In a robot's wheel hub, this central gear takes the motor's torque, up to 3.4 N m and in both directions at about 1,000 rpm, to three planets of 36 teeth, module 0.8, whose centres lie 22.8 mm from the axis. With positions along the axis from the motor bell's end face, the planets' teeth run from 1 to 9 mm, and their carrier, which stands still, begins at 10.5 mm; the bell is aluminium, gets warm, and offers a 14 mm bore at least 5.5 mm deep, and a fixed 10 mm shaft passes right through the gear.

A centre distance of 22.8 mm at module 0.8 makes 57 teeth in all, so the sun has 21. Each planet takes 3.4 N m / 8.4 mm / 3 = 135 N, which is little, but small teeth that reverse all day need a hard skin. I take 16MnCr5, turned, hobbed and case-hardened to 58 HRC.

The teeth are 9.5 mm wide, so the planets' 8 mm stay covered if the parts sit a little off. The 10.6 mm bore clears the fixed shaft by 0.3 mm all round and leaves 2.1 mm of steel under the tooth roots.

Behind the teeth a shank 5.5 mm long is pressed into the bell, 0.04 mm over its 14 mm bore. Aluminium grows more than steel when warm, so the shank is knurled as well. The toothed part is wider than the shank, and its end face stops against the bell.

CAD program (CadQuery, mm):

```python
"""Sun gear. Its shank is knurled, to hold in warm aluminium; the knurl isn't drawn. The bell's end face is at z = 12.5, and the teeth rise from it."""

from math import acos, cos, degrees, pi, radians, sin, tan
import cadquery as cq

PRESS = 0.04  # on the shaft of a press fit
MODULE = 0.8
SUN_TEETH = 21
BACKLASH = 0.06
SUN_FACE = (12.5, 22)
SUN_SHANK = 14
SUN_BORE = 10.6


def polar(radius, angle):
    return radius * cos(radians(angle)), radius * sin(radians(angle))


def tooth_half(teeth, radius, thinner, module, angle):
    """Half the angle of an involute tooth at that radius."""
    base = module * teeth / 2 * cos(radians(angle))
    involute = lambda roll: tan(roll) - roll
    return degrees((pi * module / 2 - thinner) / (module * teeth) + involute(radians(angle)) - involute(acos(min(1, base / radius))))


def gear_teeth(teeth, root, tip, thinner, module=MODULE, angle=20):
    """For each tooth, its points from root to root."""
    base = module * teeth / 2 * cos(radians(angle))
    radii = [root, base, (base + tip) / 2, tip]
    return [[polar(r, 360 * k / teeth + side * tooth_half(teeth, r, thinner, module, angle)) for side in (-1, 1) for r in radii[::-side]] for k in range(teeth)]


def gear_sketch(teeth, z):
    outline = cq.Workplane("XY", origin=(0, 0, z)).moveTo(*teeth[0][0])
    for k, tooth in enumerate(teeth):
        if k:
            outline = outline.lineTo(*tooth[0])
        outline = (
            outline.lineTo(*tooth[1])
            .threePointArc(tooth[2], tooth[3])
            .lineTo(*tooth[4])
            .threePointArc(tooth[5], tooth[6])
            .lineTo(*tooth[7])
        )
    return outline.close()


def tip_radius(teeth):
    return MODULE * (teeth / 2 + 1)


def spur_teeth(teeth):
    return gear_teeth(teeth, MODULE * (teeth / 2 - 1.25), tip_radius(teeth), BACKLASH)


shank = (
    cq.Workplane("XY", origin=(0, 0, SUN_FACE[0] - 5.5))
    .circle((SUN_SHANK + PRESS) / 2)
    .extrude(5.5)
    .faces("<Z")
    .edges()
    .chamfer(0.4)
)
toothed = gear_sketch(spur_teeth(SUN_TEETH), SUN_FACE[0]).extrude(SUN_FACE[1] - SUN_FACE[0])

result = (
    shank.union(toothed)
    .faces(">Z")
    .workplane(origin=(0, 0, SUN_FACE[1]))
    .hole(SUN_BORE)
)
```
